- Job: keeps a dusty cabinet's air off two worm drives and their optical encoders, on the back of a heated plate at 35 °C.
- Datum: the goniometer's axis on the plate's face; x right and y up as seen from the cabinet's front, through the plate, so x runs to the left for someone facing the cover; z away from the plate, to the rear; mm.
- Inside lie two wheels of Ø182 about the axis; two motors reaching x 139 at y −81 to −117, up to z 113; spring reels down to y −171 at x −74 to −30; a bracket up to y 122 at x ±20; and two heater mats 2 mm thick on the plate, from x ±58 to ±98 over y ±70.
- Fixing points: M4 threads in metal faces at z 124, at (±49,−92) and (0,86).
- Leads enter through a rubber bush for a 28 mm hole, at (112,−30) in the far end: two of 6 mm and five of 4 mm, in an open bore of 26 mm.
- Soft foam 19 mm thick lies round it on the plate, its opening 0.5 mm clear of the cover, and can be cut to fit. Below y −100 and right of x −104 there is none, so the cover's lower edge stands bare.
- It comes off for service. No load but its own weight.
- Yearly need: 300.

This is a deep, light hood with no load, about 255 × 313 mm and 124 mm deep. At 300 a year, ABS sheet of 4 mm formed hot over a raised tool suits it; an injection mould would be large for the number. The hood has 2.6 times the area of its opening (174,000 against 68,000 mm²), so this sheet leaves a wall of about 1.5 mm on average; sheet of 2.28 mm would leave 0.9 mm. The program draws an even 2.28 mm, but the far end touches the tool first and stays thickest. Left at 4 mm, it would keep nine tenths of the plastic and leave the walls hardly 0.3 mm, so the hot sheet must be blown up into a bubble before the tool rises. The bush in the far end must take up to 4 mm. The tool shapes the inside, which is the side that must clear the drives.

The outline follows the contents: wide at the lower right for the motors, drawn in at the top round the bracket. Its corners have radii of 20 to 40 mm and the far edge 6 mm inside, so that the sheet doesn't thin too much. The walls lean 3° to release. That takes 6 mm off each side at the motors' height and still leaves about 5 mm beyond their ends.

Three 4.5 mm holes meet the metal faces at z 124. The rim is trimmed 2 mm short of the plate, and a soft foam strip 6 mm wide and 3 mm thick is stuck on the plate under it, all round. A rim only 0.3 mm short, with no strip, fails twice. Trimming a formed sheet can err by 0.5 mm, so the rim may land before the screws seat; and dust gets in, for the 19 mm foam stands 0.5 mm off the cover and is missing along some 320 mm of its lower edge. At a gap of 1.5 to 2.5 mm the strip stays squeezed and the screws seat first. The designer of the 19 mm foam is asked to cut its opening back 2 mm to make room. The strip lies against that edge, with 2.5 mm of its width outside the cover, and so clears the heater mats. The lead hole is cut after forming. Its bush lets dust in too, for the seven leads fill only 119 of the bore's 531 mm²; a plug of soft foam, slit for the leads, closes the rest. Strip and plug are fitted at assembly, and the program draws neither.

CAD program (FreeCAD, mm):

```python
"""Drive cover, over worm drives and encoders; its rim stands 2 off the plate, on a foam strip.
x and y are the brief's, but z runs the other way: the plate's face lies at z = -81.05, and the cover reaches to z = -207.28."""

import math
import FreeCAD as App
import Part
from FreeCAD import Vector

CLEAR = {2.5: 2.9, 3: 3.4, 4: 4.5, 5: 5.5, 6: 6.6, 8: 9}  # ISO 273 clearance holes

STOUT = 2.28
RISER_D = 28
CHAMBER_BACK = -62
BACK_THICK = 19.05
BACK_FACE = CHAMBER_BACK - BACK_THICK
WHEEL_TEETH, WHEEL_WIDE, WHEEL_HUB, WORM_D, WHEEL_ZS = 180, 10, 11, 18, [-131, -175]
NUT_ZS = [z - WHEEL_WIDE / 2 - WHEEL_HUB for z in WHEEL_ZS]
CORD_ZS = [z + 5 for z in NUT_ZS]
WORM_Y = -(WHEEL_TEETH + WORM_D) / 2
EAR_IN = 44
EAR_OUT = 54
HEAD_Y = 98
DRIVE_COVER = [(-101, -181, 40), (89, -181, 20), (150, -120, 20), (150, 20, 20), (42, 128, 20), (-42, 128, 20), (-101, 69, 20)]  # its inside, on the plate
DRIVE_END, DRIVE_DRAFT = CORD_ZS[1] - 19, 3
DRIVE_COVER_SCREWS = [
    (-(EAR_IN + EAR_OUT) / 2, WORM_Y + 7, DRIVE_END - STOUT),
    ((EAR_IN + EAR_OUT) / 2, WORM_Y + 7, DRIVE_END - STOUT),
    (0, HEAD_Y - 12, DRIVE_END - STOUT),
]
DRIVE_PORT = (112, -30, DRIVE_END - STOUT)


def outline(points, lean, z):
    """A wire at height z, outside the given corners by lean; a corner's third number is its radius before that."""
    corners = [Vector(x, y, z) for x, y, _ in points]
    arcs = []
    for k, here in enumerate(corners):
        radius = points[k][2]
        a = (corners[k - 1] - here).normalize()
        b = (corners[(k + 1) % len(corners)] - here).normalize()
        half = a.getAngle(b) / 2
        inward = (a + b).normalize()
        centre = here + inward * (radius / math.sin(half))
        start = centre + Vector(-a.y, a.x, 0) * (radius + lean)
        middle = centre - inward * (radius + lean)
        end = centre + Vector(b.y, -b.x, 0) * (radius + lean)
        arcs.append((start, middle, end))
    edges = []
    for k, (start, middle, end) in enumerate(arcs):
        edges.append(Part.Arc(start, middle, end).toShape())
        edges.append(Part.LineSegment(end, arcs[(k + 1) % len(arcs)][0]).toShape())
    return Part.Wire(edges)


def drill(shape, spots, d, depth):
    """Holes up into the face that looks down."""
    for x, y, z in spots:
        shape = shape.cut(Part.makeCylinder(d / 2, depth + 2, Vector(x, y, z - 1)))
    return shape


def drive_cover_body(wall, beyond=0):
    """The room in the drive cover, or its outside, from so far beyond the plate's face."""
    slope = math.tan(math.radians(DRIVE_DRAFT))
    top, bottom = BACK_FACE + beyond, DRIVE_END - wall
    lean = wall / math.cos(math.radians(DRIVE_DRAFT)) + beyond * slope
    rim = outline(DRIVE_COVER, lean, top)
    end = outline(DRIVE_COVER, lean - (top - bottom) * slope, bottom)
    body = Part.makeLoft([rim, end], True, True)
    return body.makeFillet(6 + wall, [e for e in body.Edges if abs(e.CenterOfMass.z - bottom) < 0.01])


cover = drive_cover_body(STOUT, -2)  # a soft foam strip of 6 x 3, stuck on the plate, closes the gap
cover = cover.cut(drive_cover_body(0, 1))
cover = drill(cover, DRIVE_COVER_SCREWS, CLEAR[4], STOUT)
cover = drill(cover, [DRIVE_PORT], RISER_D, STOUT)

result = cover
Part.show(result)
```
